This base guides the cross slide that carries a grinding machine's work spindle; distances run from the spindle's axis at mid-slide. It stands on a column whose top lies 122 mm below, from 162 in front to 240 behind, with M10 threads 45 to each side, 115 in front and 185 behind; the table above reaches from 181 in front to 230 behind, travels 25 each way, and runs on flat ways 102 below and a 60 degree dovetail, 140 wide at its root and 25 high, with 1 mm of air above. A spring 103 below pushes between a front end plate and a lug under the table, 70 in front; the plate is 122 wide from 78 to 122 below, rounded to 52 radius under that, and held by four M6 screws 51 to each side, 88 and 114 below; the lug is 30 across, and flattened to 20 along the slide from 89 below downward; a splash plate on the table's left side, its inner face 114 out, hangs to 120 below; belt guard brackets bolt on 119 to the right, 112 below, 134 in front and behind; the wheel presses with 220 N, oil and coolant reach the ways, and 20 are built yearly.

Stiffness and flat ways matter here, so the base is grey iron, which damps well. Its ways are milled, and the table is scraped to them. It is cast from a foam pattern used once; at 20 a year no pattern tooling has to pay for itself.

- **Length:** 490 mm, from 210 in front to 280 behind. The table reaches 206 and 255 at the ends of its travel, so it never overhangs.
- **Ways:** 44 mm wide on the right and 43 mm on the left, over a 20 mm sole. Their oil grooves end 5 mm inside the table's shortest cover, so they stay covered.
- **Left side:** it lies 113 mm out, 1 mm inside the table's, so the splash plate hangs clear of it. Flush with the table's, at 114, it would leave the plate no gap, and the plate would rub on it at every stroke.
- **Dovetail:** its top carries nothing. Three pockets, 31 mm deep, lighten it and leave a 14 mm floor round the spring's channel, and the M10 heads sink 3 mm below the top.
- **Spring:** a channel 36 mm wide gives spring and lug their room. At the front a rounded nose hangs 2 mm clear of the column and backs the end plate.

The model, in CadQuery:

```python
"""Cross base."""

from math import radians, sqrt, tan
import cadquery as cq

CLEAR = {3: 3.4, 4: 4.5, 5: 5.5, 6: 6.6, 8: 9, 10: 11, 12: 13.5}  # clearance holes
PITCH = {3: 0.5, 4: 0.7, 5: 0.8, 6: 1, 8: 1.25, 10: 1.5, 12: 1.75, 16: 2}
DOVETAIL, LAND = tan(radians(30)), 1.5  # flanks at 60 degrees, and the height of the flat on their edges
DRAFT = 1.5
POINT = tan(radians(31))
PED_H = 825
TRAY_T = 3
TRAY = cq.Vector(0, 0, PED_H + TRAY_T)
COLUMN_FRONT = -252
COLUMN_H = 212
AXIS_Z = 1162
SOLE_RECESS = 5
WORK = cq.Vector(290, -90, AXIS_Z)
SLIDE_HALF, BASE_Y, TABLE_Y, CROSS_TRAVEL = 114, (-210, 280), (-181, 230), 25
SPLASH_GAP = 1  # between the base's left side and the splash plate on the table
BASE_Z = TRAY.z + COLUMN_H - AXIS_Z
CROSS_WAY_Z = -102
CROSS_TOP_Z = -77
CROSS_HALF = 70
BASE_SCREWS = [(x, y) for x in (-45, 45) for y in (-115, 185)]
CROSS_OIL_X = 100
SPRING_Z = -103
LUG_Y = -70
END_PLATE_SCREWS = [(x, z) for x in (-51, 51) for z in (-88, -114)]
PLATE_BRACKETS, PLATE_BRACKET_Z, PAD_X = (-134, 134), -112, 119


def both(size):
    return -size, size


def block(x, y, z, r=0):
    body = (
        cq.Workplane("XY", origin=(sum(x) / 2, sum(y) / 2, z[0]))
        .rect(x[1] - x[0], y[1] - y[0])
        .extrude(z[1] - z[0])
    )
    return body.edges("|Z").fillet(r) if r else body


def drilled(d, depth):
    """Blind hole, with the drill's point beyond depth."""
    r = d / 2
    return (
        cq.Workplane("XZ")
        .polyline([(0, 0), (r, 0), (r, depth), (0, depth + r * POINT)])
        .close()
        .revolve(360, (0, 0), (0, 1))
    )


def tapped(d, length):
    """Blind thread, drilled three pitches deeper."""
    r, drill = d / 2, (d - PITCH[d]) / 2
    depth = length + 3 * PITCH[d]
    return (
        cq.Workplane("XZ")
        .polyline([(0, 0), (r, 0), (r, length), (drill, length), (drill, depth), (0, depth + drill * POINT)])
        .close()
        .revolve(360, (0, 0), (0, 1))
    )


def at_points(tool, plane, points):
    """The tool at each point of the plane, along its normal."""
    return cq.Workplane(plane).pushPoints(points).eachpoint(lambda loc: tool.val().moved(loc), True)


def cross_flank(z):
    """Half the width of the cross slide's dovetail at height z."""
    return CROSS_HALF + (z - CROSS_WAY_Z) * DOVETAIL


def cross_base_casting():
    """The base with its faces at size, before it is drilled."""
    front = BASE_Y[0]
    body = block((SPLASH_GAP - SLIDE_HALF, SLIDE_HALF), BASE_Y, (BASE_Z, CROSS_WAY_Z), r=3)

    edge_z = CROSS_TOP_Z - LAND
    flank = [(cross_flank(CROSS_WAY_Z), CROSS_WAY_Z), (cross_flank(edge_z), edge_z), (cross_flank(edge_z), CROSS_TOP_Z)]
    dovetail = (
        cq.Workplane("XZ", origin=(0, front, 0))
        .polyline(flank + [(-x, z) for x, z in flank[::-1]])
        .close()
        .extrude(front - BASE_Y[1])
    )
    body = body.union(dovetail)

    r = 124 / 2
    chord = sqrt(r**2 - (SPRING_Z - BASE_Z) ** 2)
    spring_housing = (
        cq.Workplane("XZ", origin=(0, front, 0))
        .moveTo(-chord, BASE_Z)
        .threePointArc((0, SPRING_Z - r), (chord, BASE_Z))
        .close()
        .extrude(front - (COLUMN_FRONT - WORK.y - 2))
    )
    body = body.union(spring_housing)

    for y in PLATE_BRACKETS:
        body = body.union(block((SLIDE_HALF, PAD_X), (y - 24, y + 24), (BASE_Z, CROSS_WAY_Z - 1)))

    # channel for spring and lug
    body = body.cut(block(both(18), (front - 20, LUG_Y + 40), (SPRING_Z - 14, CROSS_TOP_Z), r=16))
    body = body.cut(block(both(18), (COLUMN_FRONT - WORK.y + 12, LUG_Y + 40), (BASE_Z, CROSS_TOP_Z), r=16))

    for span in ((-92, 28), (40, 162), (208, BASE_Y[1] - 14)):  # relief
        pocket = (
            cq.Workplane("XY", origin=(0, sum(span) / 2, CROSS_TOP_Z))
            .placeSketch(cq.Sketch().rect(2 * 56, span[1] - span[0]).vertices().fillet(20))
            .extrude(-(CROSS_TOP_Z - BASE_Z - 14), taper=DRAFT)
            .faces("<Z")
            .edges()
            .fillet(6)
        )
        body = body.cut(pocket)
    return body


base = cross_base_casting()

# oil grooves
groove_y = (TABLE_Y[0] + CROSS_TRAVEL + 5, TABLE_Y[1] - CROSS_TRAVEL - 5)
grooves = (
    cq.Workplane("XY", origin=(0, sum(groove_y) / 2, CROSS_WAY_Z))
    .pushPoints([(x, 0) for x in both(CROSS_OIL_X)])
    .slot2D(groove_y[1] - groove_y[0], 4, 90)
    .extrude(-1)
)
base = base.cut(grooves)

pad_plane = cq.Plane(origin=(PAD_X, 0, PLATE_BRACKET_Z), xDir=(0, 1, 0), normal=(-1, 0, 0))
base = base.cut(at_points(tapped(6, 13), pad_plane, [(y, 0) for y in PLATE_BRACKETS]))

base = (
    base.copyWorkplane(cq.Workplane("XY", origin=(0, 0, CROSS_TOP_Z)))
    .pushPoints(BASE_SCREWS)
    .cboreHole(CLEAR[10], 18, 13)
)
sole_plane = cq.Plane(origin=(0, 0, BASE_Z), xDir=(1, 0, 0), normal=(0, 0, 1))
base = base.cut(at_points(drilled(18, SOLE_RECESS), sole_plane, BASE_SCREWS))  # clear of the rims of the column's threads

end_plane = cq.Plane(origin=(0, BASE_Y[0], 0), xDir=(0, 0, 1), normal=(0, 1, 0))
base = base.cut(at_points(tapped(6, 16), end_plane, [(z, x) for x, z in END_PLATE_SCREWS]))

result = base
```
